An incremental encoder sits at the tail of a servo motor and has to come off together with its carrier, the part wanted here. z counts rearward from the joint with the motor, in millimetres; angles as seen from the rear.

- Motor side: register 112 H7, 5.5 deep, with lead-in; four M4 screws on 103 at the diagonals, with 9 mm sealing washers.
- Encoder: pilot 50 × 4, flange 58 with its face at z 5.5, body 38 long. Three clamps with M3 screws on 66.4 at −7.5, 112.5 and 232.5°, fitted from the rear.
- Cover: joint at z 38; pilot 70 × 2.5; M3 on 77 at 52.5, 172.5 and 292.5°; face seal between 85.5 and 89.5 across.
- Encoder on the motor's axis; only bearing drag to carry.
- IP65, coolant mist, hot motor in front.
- 2,000 a year.

Thin walls, ribs and bosses at 2,000 a year suit pressure die casting, in A380. Only the fits, faces and holes are machined.

The spigot is 111.99 mm with its own O-ring groove, and the 50 mm encoder bore shares its axis. The encoder rests on a floor 4 mm thick. Round it stands a drum whose wall thins from 3.7 mm at the flange to about 2.5 mm at the rear, where it still backs the cover's seal.

Three bosses inside the drum take the cover's screws. Their inner faces are bored to 70 mm and so form its register as well. They stand 60° from the clamps, which stay open to a key from behind.

Outside, twelve ribs taper from 108 mm across at the flange into the drum. At 30° spacing the four M4 screws fall midway between ribs, with room for their washers. Draft runs rearward on drum, ribs and bosses.

The part in CadQuery (millimetres):

```python
"""Encoder adapter."""

import math
import cadquery as cq

frame = 140
adapter_len = 38
PITCH = {2.5: 0.45, 3: 0.5, 4: 0.7, 5: 0.8, 6: 1, 8: 1.25}
CLEARANCE = {3: 3.4, 4: 4.5, 6: 6.6}
drill_point = 140
register_play = 0.01
die_stock = 0.6
draft = 1.2
deep_draft = 0.8
diagonals = (45, 135, 225, 315)
socket_lean = 22.5
post_circle = 103
adapter_register_d = 112
small_spigot_len = 5
adapter_flange_d, adapter_flange_t, adapter_d, adapter_bore = 120, 5, 92, 84.6
rib_count, rib_tip_d, rib_end, rib_t = 12, 108, 35, 3
encoder_seat = 5.5
encoder_d = 58
encoder_pilot_d = 50
clamp_circle = 66.4
clamp_angles = (-7.5, 112.5, 232.5)
cap_turn = socket_lean
cap_circle, cap_angles, cap_depth = 77, (30, 150, 270), 9
cap_pilot_d = 70
cap_pilot_len = 2.5
RING_GROOVE = {2: (2.65, 1.55), 1.5: (2, 1.15)}
small_groove_at = 2.2
adapter_spigot_d = adapter_register_d - register_play
adapter_spigot = [(adapter_spigot_d, 0), (adapter_spigot_d, -small_spigot_len, "C", 0.6), (90, -small_spigot_len)]


def lean(angle):
    return math.tan(math.radians(angle))


def on_circle(diameter, angles):
    return [(diameter / 2 * math.cos(math.radians(a)), diameter / 2 * math.sin(math.radians(a))) for a in angles]


def level(z):
    """A workplane square to the axis at z."""
    return cq.Workplane("XY", origin=(0, 0, z))


def half_section(corners):
    points = [(c[0] / 2, c[1]) for c in corners]
    section = cq.Sketch().polygon(points + points[:1])
    for d, z, kind, size in (c for c in corners if len(c) == 4):
        section = section.reset().vertices(cq.selectors.NearestToPointSelector((d / 2, z, 0)))
        section = section.chamfer(size) if kind == "C" else section.fillet(size)
    return section.reset()


def turned(corners):
    """The half section (diameter, z) revolved about the axis."""
    return cq.Workplane("XZ").placeSketch(half_section(corners)).revolve(360, (0, 0, 0), (0, 1, 0))


def band(inner, outer, z0, z1):
    return turned([(inner, z0), (outer, z0), (outer, z1), (inner, z1)])


def ring_groove(diameter, middle, cord):
    width, depth = RING_GROOVE[cord]
    return band(diameter - 2 * depth, diameter + 1, middle - width / 2, middle + width / 2)


def drill_depth(thread, depth):
    return depth + 2 * PITCH[thread]


def tapped_hole(thread, depth):
    drill = thread - PITCH[thread]
    bottom = -drill_depth(thread, depth)
    return turned([(0, 0), (thread, 0), (thread, -depth), (drill, -depth), (drill, bottom),
                   (0, bottom - drill / 2 / lean(drill_point / 2))])


def adapter_casting():
    s = die_stock
    end = adapter_len + s
    casting = turned([
        (encoder_pilot_d - 2 * s, 1.5), (103.4, 1.5, "R", 1), (104.4, -small_spigot_len - s), (adapter_register_d + 2 * s, -small_spigot_len - s),
        (adapter_register_d + 2 * s + 0.3, -s), (adapter_flange_d + 0.3, -s), (adapter_flange_d, adapter_flange_t, "R", 0.8),
        (adapter_d, adapter_flange_t, "R", 1), (adapter_d - 2 * (end - adapter_flange_t) * lean(draft), end),
        (adapter_bore + 2 * (end - adapter_flange_t) * lean(deep_draft), end), (adapter_bore, adapter_flange_t, "R", 1),
        (encoder_d + 4.5, adapter_flange_t), (encoder_d + 4, encoder_seat + s), (encoder_pilot_d - 2 * s + 0.6, encoder_seat + s)])

    rib = (
        level(adapter_flange_t - 0.5)
        .center(adapter_d / 2 + 4, 0)
        .rect(14, rib_t)
        .extrude(rib_end - adapter_flange_t + 2, taper=draft)
        .intersect(turned([(adapter_d - 4, 0), (rib_tip_d, 0), (rib_tip_d, adapter_flange_t + 0.5), (adapter_d - 4, rib_end + 4)]))
    )
    for i in range(rib_count):
        casting = casting.union(rib.rotate((0, 0, 0), (0, 0, 1), i * 360 / rib_count))

    # bosses for the cap
    boss = (
        level(adapter_flange_t - 1)
        .center(cap_circle / 2 + 0.7, 0)
        .placeSketch(cq.Sketch().rect(11, 7).vertices().fillet(2).reset())
        .extrude(end - adapter_flange_t + 1, taper=deep_draft)
    )
    for a in cap_angles:
        casting = casting.union(boss.rotate((0, 0, 0), (0, 0, 1), a + cap_turn))

    clamp_bosses = (
        level(adapter_flange_t - 1)
        .pushPoints(on_circle(clamp_circle, clamp_angles))
        .circle(9.5 / 2)
        .extrude(encoder_seat + s - adapter_flange_t + 1, taper=10)
    )
    post_bosses = (
        level(2)
        .pushPoints(on_circle(post_circle, diagonals))
        .circle(10 / 2)
        .extrude(-2 - small_spigot_len - s, taper=4)
    )
    return casting.union(clamp_bosses).union(post_bosses)


adapter = (
    adapter_casting()
    .cut(turned([(frame, -10), (frame, 0), *adapter_spigot, (90, -10)]))
    .cut(ring_groove(adapter_spigot_d, -small_groove_at, 1.5))
    .cut(turned([(0, 50), (frame, 50), (frame, adapter_len), (cap_pilot_d, adapter_len, "C", 0.3),
                 (cap_pilot_d, adapter_len - cap_pilot_len - 0.5), (0, adapter_len - cap_pilot_len - 0.5)]))
    .cut(turned([(0, 0), (encoder_pilot_d, 0), (encoder_pilot_d, encoder_seat, "C", 0.4), (encoder_d + 5, encoder_seat),
                 (encoder_d + 5, 8), (0, 8)]))
    .cut(level(encoder_seat).pushPoints(on_circle(clamp_circle, clamp_angles)).circle(10 / 2).extrude(2))
    .cut(level(0).pushPoints(on_circle(clamp_circle, clamp_angles)).circle(3 / 2).extrude(encoder_seat))
    .cut(level(0).pushPoints(on_circle(post_circle, diagonals)).circle(CLEARANCE[4] / 2).extrude(6, both=True))
)
cap_hole = tapped_hole(3, cap_depth)
for x, y in on_circle(cap_circle, [a + cap_turn for a in cap_angles]):
    adapter = adapter.cut(cap_hole.translate((x, y, adapter_len)))

result = adapter
```
